- Sits on the end of one pole of an exciter stator and guides the coil's wire round it.
- Datum: shaft axis and the pole's end face.
- Pole: 25 mm wide, from radius 101 to 131 mm, with a wider shoe inside that.
- Paper liners on both flanks of the pole stand 4 mm past the end face.
- Coil: 0.95 mm enamelled wire, wound in place under tension; 25 mm high, from radius 101.3 to 126.3 mm, and 12.5 mm thick.
- The rotor's end winding turns inside radius 92.5 mm. A bracket's iron post begins at radius 129 mm.
- The coil must touch neither iron nor rotor.
- Warm air, varnish, vibration from a diesel engine.
- 28,800 a year.

Wire pulled over a sharp stamped corner would lose its enamel, so the pole's end gets a moulded saddle. BMC stands the heat and the varnish, and the number pays for a press tool.

The saddle is as wide as the pole and 7 mm high. The first 4 mm are nearly straight, for the liners' ends to lie against. The last 3 mm are rounded, a radius of about three wire diameters.

Two cheeks, 2.5 mm thick at the root, stand 25 mm apart and hold the coil's height. They rise 13.5 mm above the saddle, 1 mm more than the winding, so the last layer can't slip off. The whole piece spans 30 mm, from radius 98.8 to 128.8 mm, which keeps it off the rotor and just short of the post.

Every wall has 1° of draft away from the face on the pole, so the mould parts on that flat face.

The part in CadQuery (millimetres):

```python
"""Exciter end insulator. A saddle between the liners' cuffs that carries the wire round a pole's end; its cheeks keep the turns from the rotor and the bracket's posts.
The origin lies on the pole's end face, 113.8 mm from the shaft's axis; x runs outward along the radius, and z away from the pole."""

import cadquery as cq

MOULD_DRAFT = 1
EXCITER_POLE_W = 25
EXCITER_COIL_BUILD, EXCITER_COIL_H, EXCITER_CUFF, SADDLE_R, CHEEK_T = 12.5, 25, 4, 3, 2.5
SADDLE_T = EXCITER_CUFF + SADDLE_R

saddle = (
    cq.Workplane("XY")
    .rect(EXCITER_COIL_H + 2 * CHEEK_T, EXCITER_POLE_W)
    .extrude(SADDLE_T, taper=MOULD_DRAFT)
    .faces(">Z")
    .edges("|X")
    .fillet(SADDLE_R)
)

cheeks = (
    cq.Workplane("XY")
    .rarray(EXCITER_COIL_H + CHEEK_T, 1, 2, 1)
    .rect(CHEEK_T, EXCITER_POLE_W)
    .extrude(SADDLE_T + EXCITER_COIL_BUILD + 1, taper=MOULD_DRAFT)
)

result = saddle.union(cheeks)
```
